Twenty robotic hands a year need the front of the palm closed, and their four finger motors kept in pockets that are open toward it. Datum: centre of the foot's underside, x to the thumb, y back, z up, in mm.

- Finger holders: 16.5 wide, flat fronts at y −6.8, at x 28.5, 9.5, −9.5, −28.5.
- Knuckles at z 148, 156, 146, 132. Stay 14 below each.
- Motor cans: fronts at y −8.3, rear ends at z 91.5, 99.5, 89.5, 75.5.
- Two spacers end at y −5.4, with M3 studs 6 long pointing forward, at x 17.3, z 88.8 and x −25.9, z 60.4.
- Servo and thumb need the space beyond x 12.4, from z 45.3 to 83.8. The swinging thumb passes in front at y −13.2.
- The foot's top, at z 41.6, is 43 × 22.4 with 8 mm corners. The wrist stands on it from x −21.5 to 15.7 only: beyond that, screw heads under the thumb's arm turn down to z 43.9. This piece forms its front, to y −3.2.
- Back plate: its heel wall, with its outside at x −36.75 and z 49.3 and a 12 mm corner, has its front at y −6.8. Its ribs in the gaps between the holders end at y −6.8, −6.8 and −3.8, from the index side.
- The servo's housing, on that plate, reaches behind this piece from x 0.35, at z 58.3 to 79.1. Its front is at y −7.9, and the servo's lead crosses it, out to y −9.15.
- Load: the pressure of gripped objects.

I make a shallow PETG tray and print it face down, so the visible face is flat and the hollow needs no support. The skin is 2 mm thick. A rim 4.4 mm deep overall rests on the holders' fronts and puts the face at y = −11.2, which leaves the thumb 2 mm to pass.

The top edge steps with the fingers, 14 mm below each knuckle. The motors need no screws of their own: a 6 mm square pad, standing 0.9 mm off the skin, meets each can near its rear end. Ribs 2 mm wide stiffen the skin, in line with the gaps between the holders.

Round bosses seat the spacers. The nuts sit in hexagonal pockets 2.5 mm deep in the face, so only 0.2 mm of each stud stands out where objects are gripped. At the bottom a solid block completes the rounded wrist.

CAD program (FreeCAD, mm):

```python
"""Palm cover."""

import math

import FreeCAD as App
import Part
from FreeCAD import Vector

NUT_AF = 5.5
NUT_POCKET_AF, NUT_POCKET_H = 5.7, 2.5
CLEAR_D = 3.4
LEAD_IN = 0.4
FIT = 0.2  # how far each spacer's stud stands out of the face
FINGER_W = 16.5
BASE_R = 8
HOLDER_NECK, HOLDER_L, HOLDER_STEP = 14, 62, 1
MOTOR_Y, MOTOR_Z = -3.5, -28.5  # middle of the gearbox's front face
MOTOR_T = 10
MOTOR_L = 28
PLUG_SLOT = (13, 3.4)
PITCH, PALM_T = 19, 22.4
PALM_W = 3 * PITCH + FINGER_W
FRONT, BACK = -PALM_T / 2, PALM_T / 2
PLATE_T, COVER_T, WALL = 3, 2, 2.5
SEAT_Y = BACK - PLATE_T
MODULE_Y = SEAT_Y - BASE_R
RIM_Y = MODULE_Y - BASE_R + HOLDER_STEP
RIB_HEIGHTS, COVER_RIB_W = (15, 15, 12), 2  # heights of the back plate's ribs, and the width of the cover's ribs, which meet them
COVER_RIB_STARTS = (93.5, 82, 61)
MIDDLE_TOP = 142
FINGERS = {"index": (1.5 * PITCH, MIDDLE_TOP - 8), "middle": (0.5 * PITCH, MIDDLE_TOP),
           "ring": (-0.5 * PITCH, MIDDLE_TOP - 10), "little": (-1.5 * PITCH, MIDDLE_TOP - 24)}  # x, and the cover's edge
HEEL_Z, HEEL_R = 49.3, 12
CUTOUT_X, CUTOUT_Z, CUTOUT_R, INDEX_CORNER_R = 12.4, 83.8, 3, 4
WRIST_W, WRIST_R, WRIST_END, WRIST_STEP = 43, 8, 15.7, 45.3
WRIST_SPLIT = FRONT + WRIST_R
SPACERS = ((17.3, 88.8), (-25.9, 60.4))
SPACER_BOSS_D = 10
SPACER_STUD = 6
SPACER_Y = FRONT + SPACER_STUD - FIT
MOTOR_PAD = (6, 6)
STAND_H = 41.6


def profile(y, corners):
    """A face at depth y with square corners, each given as x, z and its rounding radius."""
    points = [Vector(x, y, z) for x, z, _ in corners]
    starts, ends, arcs = [], [], []
    for i, (_, _, r) in enumerate(corners):
        p = points[i]
        a = (points[i - 1] - p).normalize()
        b = (points[(i + 1) % len(points)] - p).normalize()
        starts.append(p + a * r)
        ends.append(p + b * r)
        arcs.append(p + (a + b) * (r * (1 - math.sqrt(0.5))))
    edges = []
    for i, (_, _, r) in enumerate(corners):
        edges.append(Part.LineSegment(ends[i - 1], starts[i]).toShape())
        if r:
            edges.append(Part.Arc(starts[i], arcs[i], ends[i]).toShape())
    return Part.Face(Part.Wire(edges))


def block(xs, ys, zs):
    return Part.makeBox(xs[1] - xs[0], ys[1] - ys[0], zs[1] - zs[0], Vector(xs[0], ys[0], zs[0]))


def bore(at, way, d, depth, lead=LEAD_IN):
    """A hole with a chamfered mouth."""
    hole = Part.makeCylinder(d / 2, depth, at, way)
    return hole.fuse(Part.makeCone(d / 2 + lead, d / 2, lead, at, way))


def hexagon(at, flat):
    """A hexagon facing along y, with a corner on +x; flat is the distance from its middle to a flat."""
    r = flat / math.cos(math.radians(30))
    points = [at + Vector(r * math.cos(math.radians(a)), 0, r * math.sin(math.radians(a))) for a in range(0, 360, 60)]
    return Part.makePolygon(points + points[:1])


def nut_pocket(at, depth=NUT_POCKET_H):
    """A hexagonal pocket for an ISO 4032 M3 nut, with a lead-in."""
    pocket = Part.Face(hexagon(at, NUT_POCKET_AF / 2)).extrude(Vector(0, depth, 0))
    mouth = Part.makeLoft([hexagon(at, NUT_POCKET_AF / 2 + 0.3),
                           hexagon(at + Vector(0, 0.3, 0), NUT_POCKET_AF / 2)], True, True)
    return pocket.fuse(mouth)


def palm_outline(y, servo_side):
    """Stepped finger edge, heel and wrist; servo_side runs from the wrist's step up to the cut-out's top."""
    (_, index), (middle_x, middle), (ring_x, ring), (_, little) = FINGERS.values()
    left, right = -PALM_W / 2, PALM_W / 2
    steps = [(right, index), (middle_x + PITCH / 2, index), (middle_x + PITCH / 2, middle), (middle_x - PITCH / 2, middle),
             (middle_x - PITCH / 2, ring), (ring_x - PITCH / 2, ring), (ring_x - PITCH / 2, little), (left, little)]
    return profile(y, [(left, HEEL_Z, HEEL_R), (-WRIST_W / 2, HEEL_Z, 0), (-WRIST_W / 2, STAND_H, 0),
                       (WRIST_END, STAND_H, 0), (WRIST_END, WRIST_STEP, WALL), (CUTOUT_X, WRIST_STEP, 0),
                       *[(x, z, CUTOUT_R) for x, z in servo_side], (right, CUTOUT_Z, INDEX_CORNER_R),
                       *[(x, z, 0.6) for x, z in steps]])


def round_wrist():
    """Rounds the wrist's corner on the little finger's side, like the foot's."""
    side, x = -WRIST_W / 2, -WRIST_W / 2 + WRIST_R
    start, end = Vector(side, WRIST_SPLIT, STAND_H), Vector(x, FRONT, STAND_H)
    middle = Vector(x - WRIST_R * math.sqrt(0.5), WRIST_SPLIT - WRIST_R * math.sqrt(0.5), STAND_H)
    outside = Part.makePolygon([end, Vector(x, -PALM_T, STAND_H), Vector(side - WRIST_R, -PALM_T, STAND_H),
                                Vector(side - WRIST_R, 0, STAND_H), Vector(side, 0, STAND_H), start])
    waste = Part.Face(Part.Wire([Part.Arc(start, middle, end).toShape()] + outside.Edges))
    return waste.extrude(Vector(0, 0, HEEL_Z - STAND_H))


def heel_room(y, top, right):
    """The room inside the heel's wall."""
    left, low = WALL - PALM_W / 2, HEEL_Z + WALL
    return profile(y, [(left, low, HEEL_R - WALL), (0, low, 0), (0, HEEL_Z, 0), (right, HEEL_Z, 0), (right, top, 0), (left, top, 0)])


def rib_lines(starts):
    """x, start and end of the rib in each gap between two fingers, and the y at which the plate's rib ends."""
    seats = list(FINGERS.values())
    return [((x0 + x1) / 2, low, min(top0, top1) - WALL, SEAT_Y - height) for (x0, top0), (x1, top1), low, height in zip(seats, seats[1:], starts, RIB_HEIGHTS)]


inner = FRONT + COVER_T
cover = palm_outline(RIM_Y, [(CUTOUT_X, CUTOUT_Z)]).extrude(Vector(0, FRONT - RIM_Y, 0))
cover = cover.makeChamfer(LEAD_IN, [e for e in cover.Edges if abs(e.CenterOfMass.y - FRONT) < 1e-3])
wrist = block((-WRIST_W / 2, CUTOUT_X), (RIM_Y, WRIST_SPLIT), (STAND_H, HEEL_Z))
step = profile(WRIST_SPLIT, [(CUTOUT_X, STAND_H, 0), (WRIST_END, STAND_H, 0), (WRIST_END, WRIST_STEP, WALL), (CUTOUT_X, WRIST_STEP, 0)])
cover = cover.fuse([wrist, step.extrude(Vector(0, RIM_Y - WRIST_SPLIT, 0))]).removeSplitter()
cover = cover.cut(round_wrist()).removeSplitter()

# Hollow behind, inside a rim that lies on the holders and the heel wall
room = heel_room(RIM_Y, CUTOUT_Z + WALL, PALM_W / 2 - INDEX_CORNER_R)
cover = cover.cut(room.extrude(Vector(0, inner - RIM_Y, 0)))
edge = PALM_W / 2 - (FINGER_W - PLUG_SLOT[0]) / 2
for x, top in FINGERS.values():
    cover = cover.cut(block((max(x - PITCH / 2, -edge), min(x + PITCH / 2, edge)), (inner, RIM_Y),
                            (min(CUTOUT_Z, top + HOLDER_NECK - HOLDER_L), top - WALL)))
cover = cover.removeSplitter()

added = []
for x, top in FINGERS.values():  # a pad on each motor keeps it in its pocket
    rear = top + HOLDER_NECK + MOTOR_Z - MOTOR_L + 1
    added.append(block((x - MOTOR_PAD[0] / 2, x + MOTOR_PAD[0] / 2), (inner, MODULE_Y + MOTOR_Y - MOTOR_T / 2), (rear, rear + MOTOR_PAD[1])))
for x, low, high, y in rib_lines(COVER_RIB_STARTS):
    added.append(block((x - COVER_RIB_W / 2, x + COVER_RIB_W / 2), (inner, y), (low, high)))
for x, z in SPACERS:
    added.append(Part.makeCylinder(SPACER_BOSS_D / 2 - 0.5, RIM_Y - inner, Vector(x, inner, z), Vector(0, 1, 0)))
    added.append(Part.makeCylinder(NUT_AF / 2, SPACER_Y - inner, Vector(x, inner, z), Vector(0, 1, 0)))
cover = cover.fuse(added).removeSplitter()

for x, z in SPACERS:
    cover = cover.cut(bore(Vector(x, SPACER_Y, z), Vector(0, -1, 0), CLEAR_D, SPACER_Y - FRONT, 0.3))
    cover = cover.cut(nut_pocket(Vector(x, FRONT, z)))

result = cover.removeSplitter()
Part.show(result)
```
